Design the lower shell of a 9.4 g toy ant that creeps over a table because a motor shakes it. It includes the feet and the insect's slim waist.

Datum: x from the tail, z = 0 on the seam. The floor is 17.3 mm below at x = 0 and rises 2° forward.

- Clear cover, 29.6 x 23 mm without its front flare: sockets 1.5 at x = 3.4 and 1.8 at 26.5; a step 0.75 wide and 0.65 high inside its rim; an arch 5.5 dia over the waist.
- Tray: underside at z = -1, x = 4.5 to 25.4; two ribs, 10.4 long and 1.1 thick at y = ±3.3, reach down over the motor to z = -4.
- Motor, 6 dia x 10, across at x = 18.5, z = -4. Its weights sweep 4.8 dia out to y = ±6.7 and shake with 0.19 N.
- Upper shell, x = 41 to 78: sockets 1.8 at 51.5 and 67, 1.4 at 74.2; central slot to x = 48.4, 2.7 wide narrowing to 1.4.
- Legs, on the seam: bore 1.55 at 51.5; fork with a central gap 1.4 wide, open to the rear, x = 43.1 to 48.55.
- Jaws, z = -1 to 0: bore 1.15 at 74.2, in an eye 3.2 dia on a cross bar 1.6 wide; arms 1.2 wide run from its ends at y = ±2.9 to x = 76.7, y = ±4.5.

With the abdomen held, 5 N press at x = 67. 200,000 a year.

Feet, waist and chassis in one piece avoid a joint at the slimmest place, so this is a single ABS injection moulding. Ten pegs, 2.1 mm thick, end on the floor plane: six under the abdomen, four under the head. They curve rearward on an 11 mm radius, which turns shaking into forward steps. Slides form their hollow backs, and a narrow flat helps release.

The waist's round part is weakest at x = 41, radius 1.85 mm: 5 N x 26 mm / 4.97 mm³ = 26 MPa, against about 40 at yield. A keel 1.2 mm thick continues into the upper shell's slot and carries the bending past the joint. Its flared root at x = 41.3, 2.1 mm wide and 1.55 mm high on the solid lower thorax, is the weakest place of all: 5 N x 25.7 mm / 3.6 mm³ = 36 MPa. That holds, but with only a tenth in hand, so this root must not get any slimmer. The waist's two knobs are cored from below; its necks stay solid.

Two rigid ribs cradle the motor with 0.1 mm a side for glue. Pins are 0.2 mm under the sockets for cement, and 0.05 mm over the bores of legs and jaws, so that these stay on by themselves.

CAD program (build123d, mm):

```python
"""Belly."""

import functools
import math
from build123d import *

SEAM_HEIGHT = 17.3  # above the floor, at the tail
LEAN = 2.0  # the body stands nose down
DRAFT, RIB_DRAFT = 1.0, 0.6
PLAY = 0.15  # on each side of a trapped piece; mouldings scatter by 0.1
GLUE_GAP = 0.2  # on the diameter of cemented seats
LEAD_IN, CORNER_R, ROOT_R = 0.3, 0.5, 0.35
EGG = [(0, 0.6), (1, 2.4), (3, 5.0), (6, 7.7), (10, 9.9), (14, 11.1), (19, 11.5), (22.8, 11.0), (25.7, 9.6), (27.9, 7.0), (29.2, 4.1), (29.6, 2.0)]
EGG_R = max(r for _, r in EGG)
EGG_WALL = 1.7
LIP_WIDTH = 0.6
LIP_HEIGHT = 0.5
POST_X, POST_D, POST_PIN_D, POST_PIN_H = 3.4, 3.4, 1.3, 2.0
BLOCK_X, BLOCK_WIDTH, BLOCK_PIN_X, BLOCK_PIN_D, BLOCK_PIN_H = 24.8, 4.6, 26.5, 1.6, 4.0
LEDGE_WIDTH = 2.4  # under the block
COLLAR_X, COLLAR_R = 28.6, 2.6
WAIST = [(30.9, COLLAR_R), (31.5, 3.35), (32.6, 3.8), (33.6, 3.3), (34.2, 2.4), (35.1, 2.05), (36.1, 2.35), (37.1, 2.55), (38.3, 2.25), (39.6, 1.9), (41, 1.85)]
WAIST_END = WAIST[-1][0]
KNOB_CORES, KNOB_CORE_TOP = [(32.5, 1.8), (37.1, 1.2)], 0.4  # (x, diameter): the knobs are cored from below, the necks stay solid
KEEL_T, KEEL_FOOT, KEEL_END = 1.2, -1.2, 48.4
KEEL = [(WAIST_END, 1.25, 1.6), (41.3, 1.05, 1.55), (42.9, KEEL_T / 2, 2.2), (45.2, KEEL_T / 2, 3.4), (46.6, KEEL_T / 2, 3.4), (KEEL_END, KEEL_T / 2, 1.8)]
HOOD = [(29.0, 4.3), (30.2, 3.5)]  # (x, radius): dome and bowl flare out round the collar
THORAX = [(WAIST_END, 2.1, 2.25, 2.0), (43, 2.3, 3.3, 2.1), (45.2, 3.0, 5.0, 2.2), (47.5, 3.8, 6.1, 2.3), (50, 4.6, 6.5, 2.4), (52.5, 5.1, 6.2, 2.5),
          (55, 5.2, 5.3, 2.6), (57.3, 4.6, 4.3, 2.5), (59.5, 3.5, 3.3, 2.2), (61.7, 2.5, 2.6, 1.9), (64, 2.2, 2.4, 1.8)]
THORAX_ROOM = slice(2, 9)  # the rows that are hollow
BELLY_GROOVE = (46.8, 5, 0.1)
GROOVE_D, GROOVE_DEPTH = 0.8, 0.2
WALL = 1.4  # head and thorax
HEAD = [(62.1, 0), (62.0, 3.4), (62.4, 6.6), (64, 8.6), (66.5, 9.2), (69.5, 8.8), (72.5, 7.5), (75.4, 5.5), (77.6, 2.9), (78.4, 0)]
CROWN_X, CROWN_HEIGHT = 66.6, 6.8
CHIN_X, CHIN_DEPTH = 69.0, 3.7
NECK_BLEND_R = 0.7
SEAM_WIDTH = 0.25
SHELL_PIN_D, SHELL_PIN_H, SHELL_BOSS_D = 1.6, 4.0, 3.6
THORAX_PIN_X, HEAD_PIN_X = 51.5, 67.0
PEG_D, PEG_BEND_R, PEG_START, PEG_END = 2.1, 11.0, 1.5, 32.0
PEG_ROOT_R = 0.6
PEG_FLAT, PEG_FLAT_DRAFT = 0.33, 0.6  # a narrow flat on the inner side lets the curved peg leave the mould
PEG_ROWS = [(9.1, 6.2, 3, 5.3, -7.0), (64.9, 6.7, 2, 3.9, -2.0)]  # x of the last tip, pitch, count, y, z of the root
JAW_T = 1.0
JAW_PIN_X, JAW_PIN_D, JAW_PIN_H, JAW_EYE_D, JAW_BOSS_D, JAW_BAR = 74.2, 1.2, 2.2, 3.2, 3.2, 1.6
JAW = [(JAW_PIN_X, 2.9, 0, 1.1, 0, 0.94), (76.7, 4.5, 0, 1.2, 0.3, JAW_T), (79.2, 4.3, 0, 2.7, 1.4, 1.6), (81.6, 3.1, 0, 2.1, 1.2, 1.3), (82.9, 1.9, 0, 0.6, 0, 0.6)]
JAW_NOTCH = 1.6
TRAY_T = 1.0
MOTOR_D = 6.0
MOTOR_L = 10.0
CAP_L = 1.2
MOTOR_X, MOTOR_Z = 18.5, -TRAY_T - MOTOR_D / 2  # its middle
TERMINAL_D = 0.8
LEAD_Y = (CAP_L - MOTOR_L) / 2
LEAD_SLOT = TERMINAL_D + 2 * PLAY
SADDLE_L = 10.4
SADDLE_T = 1.1
SADDLE_Y = -LEAD_Y - (LEAD_SLOT + SADDLE_T) / 2
BOTTOM = (Align.CENTER, Align.CENTER, Align.MIN)


def inset(curve, by, count):
    """Points along a curve that runs clockwise in the XY plane, moved inward."""
    return [curve @ (k / count) + (curve % (k / count)).cross(Vector(0, 0, 1)) * by for k in range(count + 1)]


def egg_points(under):
    """The abdomen's profile, so far under its skin."""
    if not under:
        return [Vector(p) for p in EGG]
    return [p for p in inset(Edge.make_spline(egg_points(0)), under, 24) if p.Y > 0.4]


def egg_plan(under=0.0, half=False):
    """The abdomen's outline on the seam."""
    left = egg_points(under)
    right = [Vector(p.X, 0 if half else -p.Y) for p in left]
    far = Edge.make_line(right[0], right[-1]) if half else Edge.make_spline(right)
    return Face(Wire([Edge.make_line(left[0], right[0]), far, Edge.make_line(right[-1], left[-1]), Edge.make_spline(left)]))


@functools.cache
def egg(side, under=0.0, turn=180):
    """The abdomen above (side 1) or below (-1) the seam, through so many degrees."""
    return Solid.revolve(egg_plan(under, half=True).rotate(Axis.X, side * 90 - turn / 2), turn, Axis.X)


@functools.cache
def thorax(side, under=0.0):
    """Half of the thorax: a loft through ovals, as high on both sides of the seam as the given side is, cut at the seam."""
    sections = []
    for x, half, height, depth in THORAX[THORAX_ROOM] if under else THORAX:
        high = (height if side > 0 else depth) - under
        turns = [k * math.pi / 8 for k in range(16)]
        sections.append(Wire([Edge.make_spline([Vector(x, (half - under) * math.sin(t), -side * high * math.cos(t)) for t in turns],
                                               periodic=True, parameters=list(range(17)))]))
    return Solid.make_loft(sections).split(Plane.XY, Keep.TOP if side > 0 else Keep.BOTTOM)


def head_points(under):
    """The head's outline on the seam, so far under its skin."""
    return inset(Edge.make_spline([Vector(p) for p in HEAD] + [Vector(x, -y) for x, y in HEAD[-2:0:-1]], periodic=True), under, 36)[:-1]


@functools.cache
def head(side, under=0.0):
    """Half of the head: its outline shrinks level by level to the crown or the chin."""
    points = head_points(under)
    pole, high = (Vector(CROWN_X, 0), CROWN_HEIGHT - under) if side > 0 else (Vector(CHIN_X, 0), under - CHIN_DEPTH)
    levels = [Wire([Edge.make_spline([pole + (p - pole) * math.cos(t) + Vector(0, 0, high * math.sin(t)) for p in points], periodic=True, parameters=list(range(37)))])
              for t in (math.radians(11 * k) for k in range(9))]
    return Solid.make_loft(levels)


@functools.cache
def forebody(side):
    """Thorax and head on one side of the seam, blended at the neck."""
    with BuildPart() as part:
        add(thorax(side))
        add(head(side))
        fillet(part.edges(Select.NEW).filter_by(lambda edge: abs(edge.center().Z) > SEAM_WIDTH), NECK_BLEND_R)
    return part.part


def strand(stretches, up=(0, 0, 1)):
    """A limb lofted through round or oval sections along its course."""
    def oval(point, way, width, thick):
        across = way.cross(Vector(up)).normalized()
        ring = [point + across * (width / 2 * math.sin(k * math.pi / 4)) + across.cross(way) * (thick / 2 * math.cos(k * math.pi / 4)) for k in range(8)]
        return Wire([Edge.make_spline(ring, periodic=True, parameters=list(range(9)))])

    skin = [face for stretch in stretches for face in Shell.make_loft([oval(*spot) for spot in stretch]).faces()]
    return Solid(Shell([Face(oval(*stretches[0][0])), *skin, Face(oval(*stretches[-1][-1]))])).fix()


def groove(side, x, slant, plain):
    """The cutter of one cross groove of the thorax; it runs out toward the flanks."""
    plane = Plane(origin=(x, 0, 0), x_dir=(0, 1, 0), z_dir=Vector(1, 0, 0).rotate(Axis.Y, slant))
    arch = max(thorax(side).split(plane).faces().filter_by(plane)[0].edges(), key=lambda e: e.length)
    line = []
    for k in range(13):
        u = plain + (1 - 2 * plain) * k / 12
        out = (arch % u).cross(plane.z_dir)
        out *= math.copysign(1, out.dot(arch @ u - plane.origin))
        line.append((arch @ u + out * (GROOVE_D / 2 - GROOVE_DEPTH + 1.4 * GROOVE_DEPTH * abs(k / 6 - 1) ** 6), arch % u, GROOVE_D, GROOVE_D))
    return strand([line], up=plane.z_dir)


def peg_lines():
    """For each peg of the left side: root, start of the bend, centre of the bend, and centre of the round tip, which stands on the floor."""
    spoke = lambda angle: Vector(PEG_BEND_R, 0, 0).rotate(Axis.Y, angle)
    lean, lines = math.radians(LEAN), []
    for last, pitch, count, y, root_z in PEG_ROWS:
        for x in (last + k * pitch for k in range(count)):
            tip = Vector(x, y, (PEG_D / 2 - SEAM_HEIGHT + x * math.sin(lean)) / math.cos(lean))
            centre = tip - spoke(PEG_END)
            bend = centre + spoke(PEG_START)
            lines.append((bend + Vector(math.tan(math.radians(PEG_START)), 0, 1) * (root_z - bend.Z), bend, centre, tip))
    return lines


def peg(root, bend, centre, tip):
    with BuildPart() as part:
        with BuildSketch(Plane(bend, x_dir=(0, -1, 0), z_dir=root - bend)) as round_:
            Circle(PEG_D / 2)
        extrude(round_.sketch, (root - bend).length)
        revolve(round_.sketch, Axis(centre, (0, 1, 0)), PEG_END - PEG_START)
        add(Solid.make_sphere(PEG_D / 2, Plane(tip, x_dir=(0, -1, 0), z_dir=Vector(0, 0, -1).rotate(Axis.Y, PEG_END)), angle1=0))
        split(bisect_by=Plane(tip - Vector(0, PEG_D / 2 - PEG_FLAT, 0), z_dir=Vector(0, 1, 0).rotate(Axis.X, PEG_FLAT_DRAFT)))
    return part.part


def boss(x, y, d, z_end, z_root, within):
    """A drafted round boss from its free end into the shell's wall."""
    with BuildPart() as part:
        with BuildSketch(Plane((x, y, z_end), z_dir=(0, 0, z_root - z_end))):
            Circle(d / 2)
        extrude(amount=abs(z_root - z_end), taper=-DRAFT)
        add(within, mode=Mode.INTERSECT)
    return part.part


def pin(x, d, z0, z1):
    """A locating pin with a lead-in."""
    with BuildPart() as part:
        with Locations((x, 0, z0)):
            Cylinder(d / 2, z1 - z0, align=BOTTOM)
        chamfer(part.edges().sort_by(Axis.Z)[-1], LEAD_IN)
    return part.part


def track(stations, width):
    """Slots on both sides along the first stretch of a limb."""
    (x0, y0), (x1, y1) = stations[0][:2], stations[1][:2]
    with BuildSketch() as slots:
        for side in (1, -1):
            SlotCenterPoint((x1, side * y1), (x0, side * y0), width)
    return slots.sketch


def bridge_plan(grow=0.0):
    with BuildSketch() as plan:
        with Locations((JAW_PIN_X, 0)):
            SlotCenterToCenter(2 * JAW[0][1], JAW_BAR + 2 * grow, rotation=90)
            Circle(JAW_EYE_D / 2 + grow)
    return plan.sketch


def arch(half, height, foot_half, foot):
    """A section with a round top, whose flanks spread toward its foot."""
    with BuildSketch() as section:
        with BuildLine():
            Polyline((-half, height - half), (-foot_half, foot), (foot_half, foot), (half, height - half))
            ThreePointArc((half, height - half), (0, height), (-half, height - half))
        make_face()
    return section.sketch


def jaw_notches():
    """The room of the mandibles' bridge in the belly, and the notches by which the jaws leave it."""
    with BuildPart() as part:
        with BuildSketch():
            add([bridge_plan(PLAY), track(JAW, JAW_NOTCH)])
        extrude(amount=-JAW_T)
    return part.part


def keel(grow=0.0):
    """It carries the waist's bending past the cross seam, and is cemented into the back by its crest and flanks."""
    with BuildPart() as part:
        for x, half, height in KEEL:
            with BuildSketch(Plane.YZ.offset(x)):
                add(arch(half + grow, height + grow, half + grow + (height - KEEL_FOOT) * math.tan(math.radians(RIB_DRAFT)), KEEL_FOOT))
        loft(ruled=True)
    return part.part


def hood(side):
    """Half of the flare between the abdomen and the waist's collar."""
    with BuildPart() as part:
        with BuildSketch():
            Polygon(*[(x, side * r) for x, r in HOOD], *[(x, side * COLLAR_R / 2) for x, _ in HOOD[::-1]], align=None)
        revolve(axis=Axis.X, revolution_arc=180)
    return part.part


def saddles(side, height):
    """Two ribs with half-round seats for the motor's can, above (side 1) or below (-1) its axis; the two pairs meet and close round it."""
    r = (MOTOR_D + GLUE_GAP) / 2
    with BuildPart() as part:
        with BuildSketch(Plane((MOTOR_X, 0, MOTOR_Z), x_dir=(1, 0, 0), z_dir=(0, 0, side))):
            with GridLocations(0, 2 * SADDLE_Y, 1, 2):
                Rectangle(SADDLE_L, SADDLE_T)
        extrude(amount=height, taper=-RIB_DRAFT)
        with BuildSketch(Plane((MOTOR_X, 0, MOTOR_Z), x_dir=(1, 0, 0), z_dir=(0, -side, 0))):
            Circle(r)
            Polygon((-r - LEAD_IN, 0), (r + LEAD_IN, 0), (r - LEAD_IN, 4 * LEAD_IN), (LEAD_IN - r, 4 * LEAD_IN), align=None)
        extrude(amount=MOTOR_L, both=True, mode=Mode.SUBTRACT)
    return part.part


def dome_seats(side, z):
    """The round post at the tail and the block at the waist, from their face at z into the shell."""
    with BuildPart() as part:
        with BuildSketch(Plane((0, 0, z), x_dir=(1, 0, 0), z_dir=(0, 0, side))):
            with Locations((POST_X, 0)):
                Circle(POST_D / 2)
            with Locations((BLOCK_X, 0)):
                RectangleRounded(WAIST[0][0] - BLOCK_X, BLOCK_WIDTH if side > 0 else LEDGE_WIDTH, CORNER_R, align=(Align.MIN, Align.CENTER))
        extrude(amount=EGG_R, taper=-DRAFT)
        add(egg(side, EGG_WALL / 2, 360), mode=Mode.INTERSECT)
    return part.part


@functools.cache
def make_belly():
    """The lower shell in one: bowl, waist, lower thorax, lower head and the ten pegs."""
    with BuildPart() as belly:
        add(egg(-1))
        extrude(egg_plan(EGG_WALL - LIP_WIDTH), LIP_HEIGHT, dir=(0, 0, 1))
        with BuildSketch(Plane.XZ):
            with BuildLine():
                Polyline(WAIST[0], (COLLAR_X, COLLAR_R), (COLLAR_X, 0), (WAIST_END, 0), WAIST[-1])
                Spline(*WAIST)
            make_face()
        revolve(axis=Axis.X)
        add([forebody(-1), hood(-1)])
        for line in peg_lines():
            left = peg(*line)
            add([left, left.mirror(Plane.XZ)])
            fillet(belly.edges(Select.NEW), PEG_ROOT_R)
        add([egg(-1, EGG_WALL, 360), thorax(-1, WALL), head(-1, WALL)], mode=Mode.SUBTRACT)
        add(keel())
        add(groove(-1, *BELLY_GROOVE), mode=Mode.SUBTRACT)
        with BuildSketch(Plane((0, 0, KNOB_CORE_TOP), x_dir=(1, 0, 0), z_dir=(0, 0, -1))):
            for x, d in KNOB_CORES:
                with Locations((x, 0)):
                    Circle(d / 2)
        extrude(amount=2 * COLLAR_R, taper=-DRAFT, mode=Mode.SUBTRACT)

        # Lower half of the motor's cradle
        add(saddles(-1, EGG_R) & egg(-1, EGG_WALL / 2))
        fillet(belly.edges(Select.NEW), ROOT_R)
        # Ledges for the tray, and the dome's pins
        add(dome_seats(-1, -TRAY_T))
        add([pin(POST_X, POST_PIN_D, -TRAY_T, POST_PIN_H), pin(BLOCK_PIN_X, BLOCK_PIN_D, -TRAY_T, BLOCK_PIN_H)])
        # Pins for the back, the legs and the mandibles
        add([boss(THORAX_PIN_X, 0, SHELL_BOSS_D, 0, -CHIN_DEPTH, thorax(-1, WALL / 2)), boss(HEAD_PIN_X, 0, SHELL_BOSS_D, 0, -CHIN_DEPTH, head(-1, WALL / 2)),
             boss(JAW_PIN_X, 0, JAW_BOSS_D, -JAW_T, -CHIN_DEPTH, head(-1, WALL / 2))])
        fillet(belly.edges(Select.NEW), ROOT_R)
        add(jaw_notches(), mode=Mode.SUBTRACT)
        add([pin(THORAX_PIN_X, SHELL_PIN_D, 0, SHELL_PIN_H), pin(HEAD_PIN_X, SHELL_PIN_D, 0, SHELL_PIN_H), pin(JAW_PIN_X, JAW_PIN_D, -JAW_T, JAW_PIN_H)])
        # The collar's foot runs into the lip, so that the mould needs no fin of steel between them
        with BuildSketch(Plane.YZ.offset(COLLAR_X)):
            Circle(COLLAR_R)
            Rectangle(2 * EGG_R, LIP_HEIGHT, align=(Align.CENTER, Align.MIN), mode=Mode.INTERSECT)
        extrude(amount=-LIP_WIDTH)
    return belly.part


result = make_belly()
```
